A router's upright column is fixed to its carriage by a short foot only, and would nod when the cutter is pushed down. Design the brace between them.

Datum: the carriage deck's top, in the plane of the column's left side, at its front face; x inward, y rear, in mm. The column is 20 deep and has M4 holes at y 11.5, z 20.3 and 75.3. The deck's top is level with a slider on each side of it, and the rear slider ends at y 149. Pilots for 3.5 screws lie at x 16, y 46.5, 102 and 126. A bearing block starts at x 23.

At the end of travel a fixed plate comes to 2.5 outside the datum plane; it reaches up to z 1.5.

The nodding moment is 37 N m in a crash. Make one a year.

Nodding loads the brace in its own plane, where thin sheet is stiff. A 3.04 mm aluminium plate, laser-cut and folded once, gives a web against the column's side and a foot on the deck.

The web is highest at the column, 85 mm above the deck, and slopes down to 14 mm at the rear. Just behind the column it is 75 mm deep, so 37 N m gives 37,000 / (3.04 x 75² / 6) = 13 MPa. The two bolts, 55 mm apart, share the moment at about 670 N each.

The foot starts 4 mm behind the column and runs over both sliders, with a screw in each pilot. It is 22.5 mm wide, 0.5 mm short of the bearing block.

The web is thicker than the 2.5 mm left beside the fixed plate. The bend solves this: its outer radius of 6.8 mm has drawn the sheet inward at that height, and 2 mm stay free.

The model, in FreeCAD:

```python
"""Gusset. Ties the column's left flange to the deck and both sliders, so that neither can nod; origin on the deck, in the flange's plane, 23 mm in front of the column's front face, so y here is the brief's y + 23"""

import math

import FreeCAD as App
import Part
from FreeCAD import Vector

RIGHT = Vector(1, 0, 0)
REAR = Vector(0, 1, 0)
DOWN = Vector(0, 0, -1)
PLATE = 12.7
SHEET = 3.04
WIDE_BEND_R = 3.8  # inside radius of the fold
M4 = 4
ST35 = 3.5
CLEAR = {ST35: 3.8, M4: 4.5}
ROD_Z = 117
CARRIAGE_X = -180
DECK_TOP = ROD_Z + PLATE
DECK_SCREW_X = 19
DECK_SCREWS_Y = (69.5, 125)
COLUMN_W = 70
GUSSET_Y, GUSSET_TOP, GUSSET_TAIL_H, GUSSET_FOOT_Y, GUSSET_FOOT_W = (24, 168), 215, 14, 47, 22.5
GUSSET_BOLT_Y = 34.5
GUSSET_BOLTS_Z = (150, 205)
GUSSET_TAIL_SCREW_Y = 149


def holes(out, points, d, depth):
    """Holes into the face that looks along out."""
    return [Part.makeCylinder(d / 2, depth, point, out * -1) for point in points]


def folded(y, width, height, t, radius):
    """The section at y of a sheet with a foot and an upright, joined by a square bend with the given inside radius."""
    bend = radius + t
    diagonal = math.sqrt(0.5)

    def at(x, z):
        return Vector(x, y, z)

    def corner(r):
        return at(radius - r * diagonal, bend - r * diagonal)

    return Part.Face(Part.Wire([
        Part.LineSegment(at(width, 0), at(width, t)).toShape(),
        Part.LineSegment(at(width, t), at(radius, t)).toShape(),
        Part.Arc(at(radius, t), corner(radius), at(0, bend)).toShape(),
        Part.LineSegment(at(0, bend), at(0, height)).toShape(),
        Part.LineSegment(at(0, height), at(-t, height)).toShape(),
        Part.LineSegment(at(-t, height), at(-t, bend)).toShape(),
        Part.Arc(at(-t, bend), corner(bend), at(radius, 0)).toShape(),
        Part.LineSegment(at(radius, 0), at(width, 0)).toShape(),
    ]))


GUSSET_X = CARRIAGE_X - COLUMN_W / 2
GUSSET_BOLTS = [(GUSSET_X, GUSSET_BOLT_Y, z) for z in GUSSET_BOLTS_Z]
GUSSET_SCREWS = [(CARRIAGE_X - DECK_SCREW_X, y) for y in (*DECK_SCREWS_Y, GUSSET_TAIL_SCREW_Y)]

(front, rear), top, bend = GUSSET_Y, GUSSET_TOP - DECK_TOP, SHEET + WIDE_BEND_R

foot = folded(GUSSET_FOOT_Y, GUSSET_FOOT_W, GUSSET_TAIL_H, SHEET, WIDE_BEND_R).extrude(REAR * (rear - GUSSET_FOOT_Y))

outline = [(front, bend + SHEET), (rear, bend + SHEET), (rear, GUSSET_TAIL_H), (GUSSET_FOOT_Y, top), (front, top)]
web = Part.Face(Part.makePolygon([Vector(0, y, z) for y, z in outline + outline[:1]])).extrude(RIGHT * -SHEET)

gusset = foot.fuse(web).removeSplitter()
gusset = gusset.cut(
    holes(RIGHT, [Vector(0, y, z - DECK_TOP) for _, y, z in GUSSET_BOLTS], CLEAR[M4], SHEET)
    + holes(DOWN, [Vector(x - GUSSET_X, y, 0) for x, y in GUSSET_SCREWS], CLEAR[ST35], SHEET)
)

result = gusset
Part.show(result)
```
